Inside a microscope's hollow focus knob, one part must let the knob run on a fixed brass sleeve, take the drag of a brake washer, and carry the pin for a small gear train.

Datum: the flange face on the sleeve, z = 0, positive toward the instrument's arm.

- Journal: 16 mm, z 0 to 4. The part is slid on from the arm's side, over an M16 thread, up to the flange (18.5 mm across).
- Brake: a wave washer, 16.2 x 30 mm, presses with 30 to 90 N on the face at z = 4.1.
- Moulded knob: its bore is about 40.2 mm here; up to 200 N mm to transmit.
- Gear pin: 2.5 mm, parallel to the axis and 10.8 mm from it. It projects away from the arm, and its far end is held in the knob.
- The gears have module 0.4, so the pin's distance matters.
- 20,000 a year, 5 to 40 °C.

The plastic knob could run on the sleeve itself, but its bore would wear under the brake and a pressed pin would loosen as the plastic creeps. A turned disc of 6061 aluminium takes both tasks.

It is 40 mm across, so the knob slips over it with about 0.1 mm all round for adhesive. The bond carries only 200/20 = 10 N at that radius. The disc is 4.1 mm thick and fills the space between flange and washer.

The bore is 16.1 mm, which passes the thread and runs on the journal with 0.1 mm of play. Both flat faces rub, one on the washer and one on the flange, and together they make the brake.

The pin's hole is reamed to 2.48 mm in a jig located from the bore, 10.8 mm away. The pin is pressed in, and 1.5 mm of metal remains between hole and bore.

The model, in build123d:

```python
"""Knob mount. Here the flange face is at z = 29 and z points away from the arm: the brief's z is 29 minus this one."""

from collections import namedtuple
from build123d import *

Z = Vector(0, 0, 1)
CUT = Mode.SUBTRACT
Drill = namedtuple("Drill", "at way d depth kind sink", defaults=("", 0))  # kind: "tap" or "ream"
Gear = namedtuple("Gear", "module teeth shift", defaults=(0,))
Turned = namedtuple("Turned", "start outer inner threads knurls", defaults=((), (), ()))  # threads and hidden knurls are cut, but drawn smooth
PITCH = {2: 0.4, 2.5: 0.45, 3: 0.5, 4: 0.7, 5: 0.8, 20: 0.75, 25: 0.75}
SMALL, LARGE = Gear(0.4, 13, 0.3), Gear(0.4, 41, -0.3)  # four meshes give 0.2 mm a turn
LAY = SMALL.module * (SMALL.teeth + LARGE.teeth) / 2
KNOB_MOUNT = Turned(24.9, [(40, 29)], [(16.1, 29)])


def on(hole, sunk=0):
    """The place of a hole's mouth, or of a point sunk below it; z points out of the hole."""
    return Plane(Vector(hole.at) + hole.way * sunk, z_dir=-hole.way).location


LAY_HOLE = Drill((LAY, 0, 29), -Z, 2.48, 6, "ream")


def outline(points):
    """A face within corners (u, v) or rounded corners (u, v, radius)."""
    with BuildSketch() as sketch:
        turning = sum(a[0] * b[1] - a[1] * b[0] for a, b in zip(points, points[1:] + points[:1]))
        Polygon(*[p[:2] for p in (points if turning > 0 else points[::-1])], align=None)
        for u, v, r in (p for p in points if len(p) == 3 and p[2]):
            fillet(sketch.vertices().sort_by_distance((u, v, 0))[0], r)
    return sketch.face()


def revolved(points):
    with BuildPart() as part:
        with BuildSketch(Plane.XZ):
            add(outline(points))
        revolve(axis=Axis.Z)
    return part.part


def contour(start, steps):
    """Steps of a turned piece as points (radius, z)."""
    points = []
    for *d, z in steps:
        points += [(d[0] / 2, start), (d[-1] / 2, z)]
        start = z
    return list(dict.fromkeys(points))


def drill(holes):
    cuts = []
    for h in holes:
        pitch = PITCH[h.d] if h.kind == "tap" else 0
        r, deep = (h.d - pitch) / 2, h.depth + 2 * pitch
        mouth = [(h.sink / 2, 1), (h.sink / 2, 0), (r, r - h.sink / 2)] if h.sink else [(h.d / 2, h.d / 5)]
        points = [(0, mouth[0][1]), *mouth, (h.d / 2, -h.depth), (r, -h.depth), (r, -deep), (0, -deep - 0.6 * r)]
        cuts.append(revolved(list(dict.fromkeys(points))).moved(on(h)))
    if cuts:
        add(cuts, mode=CUT)


sizes = KNOB_MOUNT
holes = [LAY_HOLE]

outer = contour(sizes.start, sizes.outer)
with BuildPart() as part:
    add(revolved(outer + contour(sizes.start, sizes.inner or [(0, outer[-1][1])])[::-1]))
    drill(holes)

result = part.part
```
